This shell closes the tail of a rocket-shaped quadcopter, and the craft stands on its tip. Datum: centre of its upper face, z up.

Above it are a round body, 62 mm across, and four fins 11 thick on the diagonals. Just under the datum, metal arms 7.4 wide and 4 thick run out along the diagonals, each with three 1.6 mm wires below. Beyond radius 77 the arms widen to 11, with screw heads under them at radius 83, 5.7 across and 1.7 high; stay clear of both. A plate on the datum has M2 threads at radius 26.1 on the x and y axes. Circuit boards reach radius 27 down to z −11 and 25.5 down to z −28; their cooling air has to get out. Motors hang under the arms' ends; their bells turn beyond radius 86.7 from z −9.5 down. Propellers sweep everything beyond radius 36 from z −22 down.

The stand's pin is 4.5 mm thick and 36 long, its last 6 tapered. The tip carries 7.6 N, and the pin up to 0.7 N m. Sunlight; 300 a year for three years.

Slim, thin and exposed to sun: I mould it in ASA with a 1.3 mm wall, parted at the upper face so that everything draws along the axis. It runs down 110 mm to a tip 7.2 mm across, a gentle taper for the air to follow.

Four hollow fairings with 1.2 mm walls continue the fins behind the arms and hide the wires. From radius 54 outward they are 12.8 mm deep, above the propellers. Their mouths slant from radius 73 at the top to 85 at the trailing edge, which clears the arms' wider ends and the screw heads, and stays 1.7 mm from the motors' bells.

The M2 screws go up through 2 mm lugs at the heads of four open channels, so a straight key reaches them from below. Twenty outlets, 1.9 mm wide, run out in ramps down the cone and need no slides.

The pin's socket is 26 mm long, so 0.7 N m becomes a couple of about 27 N at its ends. A moulded hole needs draft, which would let the craft wobble; I core it small and drill it parallel to 4.9 mm, with a countersunk mouth.

CAD program (FreeCAD, mm):

```python
"""Tail cone."""

import math

import FreeCAD as App
import Part
from FreeCAD import Vector

DIAGONALS = (45, 135, 225, 315)  # fins, arms and fairings
SCREW_ANGLES = (0, 90, 180, 270)
TAIL_L = 110
DRAFT = 0.6
OVERRUN = 1  # fairings and their ducts are drawn this far past the upper face; the fairings are then cut off there
BODY_R = 31
FIN_T, FIN_EDGE = 11, 1.4
BLEND_R = 4  # between fuselage and fin, at the joint; it dies away toward both ends of the root
TAIL_PROFILE = [(29.8, -11), (27.9, -22), (23.8, -46), (18.3, -69.5), (11.2, -90.5), (3.6, -TAIL_L)]
TAIL_WALL = 1.3
FAIRING_DEPTH, FAIRING_BLEND_R, FAIRING_BLEND_FROM = 12.8, 31.5, 54  # the trailing edge curves down into the cone
FAIRING_STATIONS = range(24, 89, 4)
FAIRING_WALL = 1.2
FAIRING_COVES = [(OVERRUN, 31, 5.5, BLEND_R), (-5, 30.4, 5.3, BLEND_R), (-10, 29.8, 4.9, 3.7), (-15, 29.1, 4, 3.1), (-20, 28.2, 2.55, 2.2),
                 (-25, 27.3, 1, 1)]  # the root blend runs on down the fairing: (height, cone's radius, fairing's half thickness, blend's radius)
MOUTH_TOP_R, MOUTH_TIP_R = 73, 85
TAIL_SCREW_R, CHANNEL_W, CHANNEL_LUG, CHANNEL_L = 26.1, 4.4, 2, 55
GILL_COUNT, GILL_W, GILL_TOP, GILL_L = 20, 1.9, -56.5, 17.5
GILL_FLOOR_R, GILL_SILL_Z = 17.6, -70.3  # the outlets run out in a ramp, so that they draw
SOCKET_D, SOCKET_CORE_D, SOCKET_L, SOCKET_WALL, SOCKET_FOOT = 4.9, 4.4, 26, 1.1, 6.5  # takes the stand's pin; cored, then drilled and countersunk
M2_CLEAR = 2.4
LEAD_IN = 0.3

ORIGIN = Vector(0, 0, 0)
X_AXIS = Vector(1, 0, 0)
Z_AXIS = Vector(0, 0, 1)


def around(shape, angles):
    """Copies of a shape, turned about the part's axis."""
    return [shape.rotated(ORIGIN, Z_AXIS, angle) for angle in angles]


def upright(points, y=0):
    """A polygonal face from (radius, height), parallel to the XZ plane."""
    corners = [Vector(r, y, z) for r, z in points]
    return Part.Face(Part.makePolygon(corners + corners[:1]))


def inset(profile, wall):
    """The profile of a cone's inner face, one wall thickness in."""
    points = []
    for k, (r, z) in enumerate(profile):
        (r0, z0), (r1, z1) = profile[max(k - 1, 0)], profile[min(k + 1, len(profile) - 1)]
        points.append((r - wall * math.hypot(1, (r1 - r0) / (z1 - z0)), z))
    return points


def turned(points):
    """A solid of revolution from a polygon of (radius, height)."""
    return upright(points).revolve(ORIGIN, Z_AXIS, 360)


def bore(d, depth):
    """A hole that goes down from z = 0, with a lead-in chamfer."""
    return turned([(0, 0), (d / 2 + LEAD_IN, 0), (d / 2, -LEAD_IN), (d / 2, -depth), (0, -depth)])


def fairing_flank(radius, wall):
    """The control points of one flank of the aerofoil's rear half, which closes behind the arm."""
    depth = FAIRING_DEPTH + FAIRING_BLEND_R - math.sqrt(FAIRING_BLEND_R**2 - max(FAIRING_BLEND_FROM - radius, 0) ** 2)
    half, deep, land = FIN_T / 2 - wall, depth - 1.9 * wall, FIN_EDGE / 2 - 0.15 * wall
    return [(half, OVERRUN), (half - 0.008 * deep, -0.55 * deep), (0.85 * half, -0.7 * deep), (land, -deep)]


def fairing_section(radius, wall):
    flank = fairing_flank(radius, wall)
    edges = []
    for side, (y, z) in ((1, flank[-1]), (-1, flank[0])):
        curve = Part.BezierCurve()
        curve.setPoles([Vector(radius, side * v, w) for v, w in flank])
        edges.append(curve.toShape())
        edges.append(Part.LineSegment(Vector(radius, y, z), Vector(radius, -y, z)).toShape())
    return Part.Wire(edges)


def blend_section(z, tube_r, half, radius):
    """The two coves between the fuselage and a fin of that half thickness; their edges dip just under both skins."""
    dip = 0.15
    centre = Vector(math.sqrt((tube_r + radius) ** 2 - (half + radius) ** 2), half + radius, 0)
    to_fin = Vector(0, -1, 0)
    to_tube = centre * (-1 / centre.Length)
    between = to_fin + to_tube
    between.normalize()
    cove = [centre + way * (radius + depth) for way, depth in zip((to_fin, between, to_tube), (dip, 0, dip))]
    edges = []
    for side, p in ((1, cove[-1]), (-1, cove[0])):
        edges.append(Part.Arc(*[Vector(q.x, side * q.y, z) for q in cove]).toShape())
        edges.append(Part.LineSegment(Vector(p.x, p.y, z), Vector(p.x, -p.y, z)).toShape())
    return Part.Wire(edges)


def smooth_loft(sections):
    return Part.makeLoft(sections, True, False, False, 8)


def channel_section(half, z):
    """A radial slot that starts around the screw."""
    x0, x1 = TAIL_SCREW_R, TAIL_SCREW_R + 6
    return Part.Wire([
        Part.LineSegment(Vector(x0, -half, z), Vector(x1, -half, z)).toShape(),
        Part.Arc(Vector(x1, -half, z), Vector(x1 + half, 0, z), Vector(x1, half, z)).toShape(),
        Part.LineSegment(Vector(x1, half, z), Vector(x0, half, z)).toShape(),
        Part.Arc(Vector(x0, half, z), Vector(x0 - half, 0, z), Vector(x0, -half, z)).toShape(),
    ])


def tail_channels(wall):
    """The four screw channels, which run out as the cone narrows, or their backs, one wall further in."""
    top = 0 if wall else -CHANNEL_LUG
    half = CHANNEL_W / 2 + wall
    spread = CHANNEL_L * math.tan(math.radians(DRAFT))
    channel = Part.makeLoft([channel_section(half, top), channel_section(half + spread, top - CHANNEL_L)], True, True)
    return around(channel, SCREW_ANGLES)


def tail_gills():
    """The ring of air outlets, from inside the wall outward."""
    slope = math.tan(math.radians(DRAFT))
    start, bottom = GILL_FLOOR_R - 1.5, GILL_TOP - GILL_L
    half, wide = GILL_W / 2, GILL_W / 2 + GILL_L * slope
    corners = [Vector(start, -half, GILL_TOP), Vector(start, half, GILL_TOP), Vector(start, wide, bottom), Vector(start, -wide, bottom)]
    gill = Part.Face(Part.makePolygon(corners + corners[:1])).extrude(Vector(7.5, 0, 0))
    top_edges = [e for e in gill.Edges if e.BoundBox.ZMin > GILL_TOP - 0.01 and e.BoundBox.XLength > 1]
    gill = gill.makeFillet(0.4 * GILL_W, top_edges)
    # each outlet's ramp starts with a flat land
    ramp = upright([(start - 1, GILL_SILL_Z), (GILL_FLOOR_R - slope * (GILL_TOP - GILL_SILL_Z), GILL_SILL_Z),
                    (GILL_FLOOR_R - slope * GILL_L, bottom), (start - 1, bottom)], -GILL_W)
    gill = gill.cut(ramp.extrude(Vector(0, 2 * GILL_W, 0)))
    return around(gill, [(k + 0.5) * 360 / GILL_COUNT for k in range(GILL_COUNT)])


def tail_hull(wall):
    """The cone and the steeper band above its crease, or the room one wall inside them."""
    side = [Vector(r, 0, z) for r, z in inset(TAIL_PROFILE, wall)]
    curve = Part.BSplineCurve()
    curve.interpolate(side)
    rest = Part.makePolygon([side[-1], Vector(0, 0, side[-1].z), ORIGIN, Vector(BODY_R - wall, 0, 0), side[0]])
    hull = Part.Face(Part.Wire([curve.toShape()] + rest.Edges)).revolve(ORIGIN, Z_AXIS, 360)
    return hull.rotated(ORIGIN, Z_AXIS, DIAGONALS[0])  # the seam lies under a fairing


def tail_skin():
    fairing = smooth_loft([fairing_section(r, 0) for r in FAIRING_STATIONS])
    fairing = fairing.fuse(smooth_loft([blend_section(*row) for row in FAIRING_COVES]))
    # below the upper face and inside the slanted mouth
    reach = MOUTH_TOP_R + 3 * (MOUTH_TIP_R - MOUTH_TOP_R)
    limits = upright([(0, 0), (MOUTH_TOP_R, 0), (reach, -3 * FAIRING_DEPTH), (0, -3 * FAIRING_DEPTH)], -BODY_R)
    fairing = fairing.common(limits.extrude(Vector(0, 2 * BODY_R, 0)))
    skin = tail_hull(0).multiFuse(around(fairing, DIAGONALS)).removeSplitter()
    return skin.cut(tail_channels(0))


def tail_room():
    spread = SOCKET_L * math.tan(math.radians(DRAFT))
    mouth, tip, top = SOCKET_CORE_D / 2, -TAIL_L, SOCKET_L - TAIL_L
    duct = smooth_loft([fairing_section(r, FAIRING_WALL) for r in FAIRING_STATIONS])  # holds the arm and the phase wires
    room = tail_hull(TAIL_WALL).multiFuse(around(duct, DIAGONALS))
    room = room.cut(tail_channels(FAIRING_WALL))
    screw_hole = Part.makeCylinder(M2_CLEAR / 2, CHANNEL_LUG, Vector(TAIL_SCREW_R, 0, -CHANNEL_LUG))
    outside = SOCKET_D / 2 + SOCKET_WALL  # the socket for the stand's pin
    room = room.cut(turned([(0, tip), (BODY_R, tip), (BODY_R, tip + SOCKET_FOOT), (outside + spread, tip + SOCKET_FOOT), (outside, top), (0, top)]))
    core = turned([(0, tip), (mouth - spread, tip), (mouth, top), (0, top)])
    return room.multiFuse(around(screw_hole, SCREW_ANGLES) + [core])


tail = tail_skin()
tail = tail.cut(tail_room())
tail = tail.cut(tail_gills())
tail = tail.cut(bore(SOCKET_D, SOCKET_L).rotated(ORIGIN, X_AXIS, 180).translated(Vector(0, 0, -TAIL_L)))

result = tail.removeSplitter()
Part.show(result)
```
